Two jaws hang from slides on a gripper beam and hold a 300 kg roll by its core. Design one that serves on either side. 40 a year.

Datum: the beam's underside, and the jaw's face towards the roll.
- The slide's underside is 150 mm up, centred 21 mm behind the face. The jaw passes through a 110 mm slot in the beam.
- A cylinder pulls with 1.68 kN, 60 mm up and 11 mm off centre, through an M16 × 1.5 stud. A rod, tapped M8 in its end, leads to a rack that is geared to the other jaw's; it fixes 40 mm up and 36 mm off centre, on the other side.
- A steel spigot, 463 mm down, has a 40 mm pilot 12 mm long and an M16 screw. It carries 1.47 kN up to 86 mm in front of the face.
- A sprung pad runs on four 8 mm shoulder screws, 90 mm long, at ±36 mm across, 305 and 503 mm down. It rests 51 mm in front of the face.
- An M12 × 1 switch watches the pad, 340 mm down. Its cable is clipped to the flank at the beam's rear, 331 mm down and 45 mm behind the face, with two M4 screws 16 mm apart.

The jaw is lifted with every roll, so weight counts: in aluminium it is about 13 kg, in steel it would be 39 kg. I mill it from 6061-T6 bar, 100 mm wide to leave 5 mm each side in the slot.

The leg is 65 mm thick. Where it meets the head, 130 mm down, closing force and weight add up to 1.68 × 333 + 1.47 × 118 = 733 N m, or about 10 MPa. The leg's bending then moves the spigot about 0.2 mm, and the head's, up to the slide, another 0.3 mm: 0.5 mm in all. It tilts by only about 0.1°, so it stays straight in the core. An 11 mm radius eases the corner.

The head is 88 mm thick, so that four M12 screws, 50 mm apart, hold the jaw to its slide. The two on the pulled side take about 7.5 kN each.

The spigot sits in a bored seat, which takes the shear; its screw keeps it from tipping. Pressed bushes guide the pad's screws, whose heads run in counterbores at the back. Clip holes on both flanks let one part serve either side. It is anodised.

The model, in FreeCAD:

```python
"""Jaw."""

import FreeCAD as App
import Part
from FreeCAD import Vector

SIDES = (-1, 1)
UP = Vector(0, 0, 1)
EAST = Vector(1, 0, 0)
WEST = Vector(-1, 0, 0)


def both(half, middle=0):
    return middle - half, middle + half


def grid(xs, ys, zs):
    """Every point with one of these x, y and z; each is a number or a tuple."""
    xs, ys, zs = (v if isinstance(v, tuple) else (v,) for v in (xs, ys, zs))
    return [Vector(x, y, z) for x in xs for y in ys for z in zs]


def shifted(points, way, by=1):
    return [p + way * by for p in points]


PITCH = {4: 0.7, 5: 0.8, 6: 1, 8: 1.25, 10: 1.5, 12: 1.75, 16: 2, 20: 2.5}
TAP_DRILL = {4: 3.3, 5: 4.2, 6: 5, 8: 6.8, 10: 8.5, 12: 10.2, 16: 14, 20: 17.5}
CLEAR = {4: 4.5, 5: 5.5, 6: 6.6, 8: 9, 10: 11, 12: 13.5, 16: 17.5, 20: 22}
COUNTERBORE = {4: 8, 6: 11, 8: 15, 10: 18, 12: 20, 16: 25}
GUIDE_25 = dict(wr=23, hr=22, waist=16.6, pitch=60, hole=7, head=11, sink=9, h=40, gap=5.5, w=48, body=48, flange=10, lc=84, lb=58, bx=35, by=35, m=6, deep=8)
SWITCH_D = 12
SPAR_H = 100
JAW_SEAT_T = 10
SLIDE_Z = SPAR_H + JAW_SEAT_T + GUIDE_25["h"]
JAW_T = 65
JAW_W = 100
JAW_TIP = -522
JAW_HEAD = 88
JAW_SHOULDER = -130
JAW_R = 11
SLIDE_X = JAW_T - JAW_HEAD / 2  # from the jaw's inner face
JAW_HOLES = grid(both(25, SLIDE_X), both(30), SLIDE_Z)
SPIGOT_Z = -463
SPIGOT_PILOT = (40, 12)
FEELER_GAP = 51
ROD_L = 90
BUSH = (12, 20)
RODS = grid(0, both(36), (-503, -305))
JAW_SWITCH_Z = -340
CLIP_X = 45
CLIP_Z = -331
CLIP_PITCH = 16
CYLINDER_Y = 11
CYLINDER_Z = 60
DRAW_Y = -36
DRAW_Z = 40


def drilled(shape, points, normal, d, depth):
    return shape.cut([Part.makeCylinder(d / 2, depth, p, normal * -1) for p in points])


def tapped_blind(shape, points, normal, m, depth, pitch=None):
    shape = drilled(shape, points, normal, m, depth)
    return drilled(shape, points, normal, m - pitch if pitch else TAP_DRILL[m], depth + 3 * (pitch or PITCH[m]))


def counterbored(shape, points, normal, m, depth, sink=None):
    shape = drilled(shape, points, normal, CLEAR[m], depth)
    return drilled(shape, points, normal, COUNTERBORE[m], sink or m + 1)


heel = JAW_T - JAW_HEAD
corners = [(0, JAW_TIP), (JAW_T, JAW_TIP), (JAW_T, SLIDE_Z), (heel, SLIDE_Z), (heel, JAW_SHOULDER), (0, JAW_SHOULDER)]
outline = Part.makePolygon([Vector(x, -JAW_W / 2, z) for x, z in corners + corners[:1]])
jaw = Part.Face(outline).extrude(Vector(0, JAW_W, 0))
# the two corners of the tip and the inner corner under the shoulder
rounded = [e for e in jaw.Edges if abs(e.CenterOfMass.y) < 1 and e.CenterOfMass.x > -1 and e.CenterOfMass.z < 0]
jaw = jaw.makeFillet(JAW_R, rounded)
jaw = tapped_blind(jaw, JAW_HOLES, UP, 12, 31)
jaw = tapped_blind(jaw, [Vector(heel, CYLINDER_Y, CYLINDER_Z)], WEST, 16, 28, 1.5)  # coupler M16 x 1.5
jaw = counterbored(jaw, [Vector(JAW_T, DRAW_Y, DRAW_Z)], EAST, 8, JAW_HEAD)
for face in SIDES:
    jaw = tapped_blind(jaw, grid(CLIP_X, face * JAW_W / 2, both(CLIP_PITCH / 2, CLIP_Z)), Vector(0, face, 0), 4, 10)  # the cable's clip goes on whichever face is the rear one
jaw = drilled(jaw, [Vector(0, 0, SPIGOT_Z)], WEST, SPIGOT_PILOT[0], SPIGOT_PILOT[1] + 1)
jaw = tapped_blind(jaw, [Vector(0, 0, SPIGOT_Z)], WEST, 16, 48)
jaw = drilled(jaw, RODS, WEST, *BUSH)
jaw = drilled(jaw, RODS, WEST, CLEAR[8], JAW_T)
jaw = drilled(jaw, shifted(RODS, EAST, JAW_T), EAST, COUNTERBORE[8], JAW_T + FEELER_GAP - ROD_L)
jaw = drilled(jaw, [Vector(0, 0, JAW_SWITCH_Z)], WEST, SWITCH_D, JAW_T)  # M12 x 1
jaw = drilled(jaw, [Vector(0, 0, JAW_SWITCH_Z)], WEST, CLEAR[12], JAW_T - 20)

result = jaw.removeSplitter()
Part.show(result)
```
